A turntable has to pass 500 A of welding current, without a pause, to brushes that stand still beneath it. You design the turning contact. It hangs from the table's hub on the rotation axis. Measure downward from the floor of its socket in the hub.

The socket is 45.05 across and 4 deep, and an M12 screw comes through its middle and reaches 21 down. Between 60 and 68 a standard lip seal for a 45 mm shaft keeps gear grease away from the brushes. Two copper-graphite brushes, hollowed to a 45 mm diameter, bear on one side from 149 to 253. At 293 there is a steel floor, which must not be touched. The contact is lowered through the seal with the hub. Speed is 0.5 rpm at most. 60 a year.

Seal, socket and brushes all ask for 45 mm, so the real choices are material and length. I take a solid brass bar: it conducts well, doesn't rust under the brushes and turns easily.

The heat in the bar is small. About 0.2 m of brass with a section of 1,590 mm² has some 8 µΩ, so 500 A makes about 2 W. Most of the warmth will come from the brushes.

The length is 260. That carries the running surface, which ends at the chamfer, 5 past the lower brush and leaves 33 to the floor.

The lower end has a 2 mm chamfer, to open the seal's lip without cutting it. The top is flat, for contact with the hub, with a blind M12 thread 25 deep for the 21 mm of screw. The turned surface runs unbroken from end to end.

The part in CadQuery (millimetres):

```python
"""Collector."""

import math
import cadquery as cq

THREADS = {3: (0.5, 3.4, 5.5, 2.5), 4: (0.7, 4.5, 7, 3), 6: (1, 6.6, 10, 5), 8: (1.25, 9, 13, 6), 10: (1.5, 11, 16, 8), 12: (1.75, 13.5, 18, 10), 16: (2, 17.5, 24, 14)}
COLLECTOR_D = 45
COLLECTOR_L = 260
COLLECTOR_THREAD = 25


def drill_depth(size, depth):
    """The full-diameter depth of the core hole under a blind thread."""
    return depth + 3 * THREADS[size][0]


def blind_thread(size, depth):
    """A blind tapped hole: thread, core hole and the drill's point."""
    core, deep = size - THREADS[size][0], drill_depth(size, depth)
    point = core / 2 * math.tan(math.radians(20))
    return (
        cq.Workplane("XZ")
        .polyline([
            (0, 0),
            (size / 2, 0),
            (size / 2, -depth),
            (core / 2, -depth),
            (core / 2, -deep),
            (0, -deep - point),
        ])
        .close()
        .revolve(360, (0, 0, 0), (0, 1, 0))
    )


collector = (
    cq.Workplane("XY")
    .circle(COLLECTOR_D / 2)
    .extrude(-COLLECTOR_L)
    .faces("<Z").edges().chamfer(2)
    .faces(">Z").edges().chamfer(1)
    .cut(blind_thread(12, COLLECTOR_THREAD))
)

result = collector
```
